A direct-drive servo motor needs more rotor inertia than its magnets and shaft provide. This part supplies it: at least 0.22 kg cm², on 100,000 motors a year.

Measure from the shaft shoulder it stops against, positive to the rear.
- Seat: 12.025 mm, ground, from 0 to 12, with a 1 mm relief groove at the shoulder.
- Magnets on the same shaft: 28.1 mm across with their wrap, from -34 to -6, in place before this part goes on.
- Fixed resin face at 4, with a bore of 29.4 mm.
- Fixed bearing clamp with screw heads: 39 mm across, from 9.6 rearward.
- Fixed housing bore from 11.5 to 16, narrowing from 49.5 to 48.7 mm and closed by a floor at 16.
- Keep at least 0.5 mm from everything fixed.
- Motor torque peaks at 1.91 N m, of which up to 1.25 N m accelerates this part. Speed reaches 5,000 rpm.
- The rotor is balanced after assembly, partly by removing metal here.

Inertia grows with the fourth power of radius, so the metal belongs in a rim as wide as the housing allows. I make it 47.5 mm across, which leaves about 0.7 mm all round at its rear end.

The rim is 10 mm long and 3.5 mm thick. A recess 40.5 mm across and 6.3 mm deep lets the bearing clamp stand inside it, so the rim costs little length. Rim, web and hub give 0.185 + 0.076 + 0.005 = 0.27 kg cm².

The 3.7 mm web alone would be a short seat. A hub 20 mm across reaches 5 mm forward through the resin's bore to the shoulder. The 12 mm bore has 0.025 mm of interference. Even at 50 MPa of pressure it holds 0.1 x 50 x π x 12²/2 x 7.4 = 8.4 N m, so no key is needed.

Free-cutting steel suits turning from bar; rim, recess and bore are cut in one setting and run true. A shallow 3 mm drilling trims the balance. It is in the web's rear face, 15 mm from the axis, where the recess is open to a drill until the bearing clamp goes on. In the front face, at the same radius, it can't be made on the assembled rotor: the drill reaches in to 13.5 mm, and the magnets' wrap in its way stands out to 14.05 mm.

The part in build123d (millimetres):

```python
"""Inertia disc. z = 0 is the rim's front face, 5 mm behind the shaft shoulder, and z runs to the rear."""

import math
from build123d import *

EDGE_BREAK = 0.3
DRILL_POINT = 140
DISC_D = 47.5  # inertia disc: it brings the rotor to 0.42 kg cm2
DISC_L = 10
DISC_HUB_D = 20
DISC_HUB_L = 5
DISC_BORE = 12
DISC_RECESS_D = 40.5
DISC_RECESS_H = 6.3
DISC_ROOT_R = 0.8
BALANCE_D = 3
DISC_BALANCE_R = 15  # in the web's rear face: the magnets bar a drill from the front
DISC_BALANCE_DEPTH = 0.4


def tan(degrees):
    return math.tan(math.radians(degrees))


def upright(points):
    """A face in the XZ plane: a half section to revolve, or a side view to extrude."""
    return Face(Wire.make_polygon([(x, 0, z) for x, z in points]))


def corners(shape, *points):
    """The vertices of a sketch that lie at these points."""
    return [v for v in shape.vertices() if any((Vector(v) - Vector(*p)).length < 0.01 for p in points)]


def drilled_hole(d, depth):
    """A blind hole that runs down from z = 0."""
    with BuildPart() as hole:
        revolve(upright([(0, 0), (d / 2, 0), (d / 2, -depth), (0, -depth - d / 2 / tan(DRILL_POINT / 2))]), Axis.Z)
    return hole.part


DISC_WEB = DISC_L - DISC_RECESS_H

with BuildPart() as disc:
    with BuildSketch(Plane.XZ) as section:
        bore, hub, recess, rim = DISC_BORE / 2, DISC_HUB_D / 2, DISC_RECESS_D / 2, DISC_D / 2
        roots = [(hub, 0), (recess, DISC_WEB)]
        edges = [(bore, -DISC_HUB_L), (hub, -DISC_HUB_L), (rim, 0), (rim, DISC_L), (recess, DISC_L), (bore, DISC_WEB)]
        Polygon(*edges[:2], roots[0], *edges[2:5], roots[1], edges[5], align=None)
        chamfer(corners(section, *edges), EDGE_BREAK)
        fillet(corners(section, *roots), DISC_ROOT_R)
    revolve(axis=Axis.Z)
    with Locations((-DISC_BALANCE_R, 0, DISC_WEB)):
        add(drilled_hole(BALANCE_D, DISC_BALANCE_DEPTH), mode=Mode.SUBTRACT)

result = disc.part
```
